Three spring strips, each with a brass weight at its middle, fly outward on a governor turning at up to 880 rpm. This part fixes their upper ends to the shaft, which is 5.95 mm in diameter and has a pinion above whose end face serves as a stop. The strips stand upright at 120 degrees, 5 mm wide and 0.15 mm thick, with their inner faces 7 mm from the shaft's axis. Each has a 2.2 mm hole for an M2 x 3 screw, runs on 3.5 mm above that hole, and starts to bend 5.5 mm below it. All three holes are at one height, 4 mm below the pinion's face. At 880 rpm a weight pulls outward with about 3.2 N, half of it felt here. The part must be lockable by hand tools after it is slid on. Quantity: 400 a year.

Hexagon brass bar, 14 mm across flats, already has faces 7 mm from the axis. Every second face takes a strip, so nothing has to be milled: the bar is sawn, reamed 6 mm and tapped. C360 cuts cleanly at M2.

The faces are 8.1 mm wide, enough for a 5 mm strip. The height is 8 mm with the screw holes at the middle, which puts them 4 mm below the pinion when the collar is pushed home. The strip's end lies 0.5 mm inside the upper edge, and its bend starts 1.5 mm below the lower edge, so the strip flexes free of the brass.

One of the remaining faces has an M3 hole for a set screw. The wall there is 4 mm, so a 4 mm screw grips the shaft and barely shows. The M2 holes also run through to the bore, which makes them easy to tap.

CAD program (FreeCAD, mm):

```python
"""Governor collar. Set against the end of the pinion; z = 0 is the collar's middle, 4 mm below the pinion's face."""

import math

import FreeCAD as App
import Part
from FreeCAD import Vector

HUB_AF = 14
COLLAR_H = 8

corner_r = HUB_AF / 2 / math.cos(math.pi / 6)
corners = [
    Vector(
        corner_r * math.cos(math.radians(angle)),
        corner_r * math.sin(math.radians(angle)),
        -COLLAR_H / 2,
    )
    for angle in range(0, 360, 60)
]
hexagon = Part.Face(Part.makePolygon(corners + corners[:1]))
part = hexagon.extrude(Vector(0, 0, COLLAR_H))
part = part.cut(Part.makeCylinder(3, COLLAR_H, Vector(0, 0, -COLLAR_H / 2)))

# M2
m2_hole = Part.makeCylinder(1, HUB_AF / 2, Vector(0, 0, 0), Vector(1, 0, 0))
for angle in (90, 210, 330):
    part = part.cut(m2_hole.rotated(Vector(0, 0, 0), Vector(0, 0, 1), angle))

# M3
part = part.cut(Part.makeCylinder(1.5, HUB_AF / 2, Vector(0, 0, 0), Vector(0, -1, 0)))

result = part
Part.show(result)
```
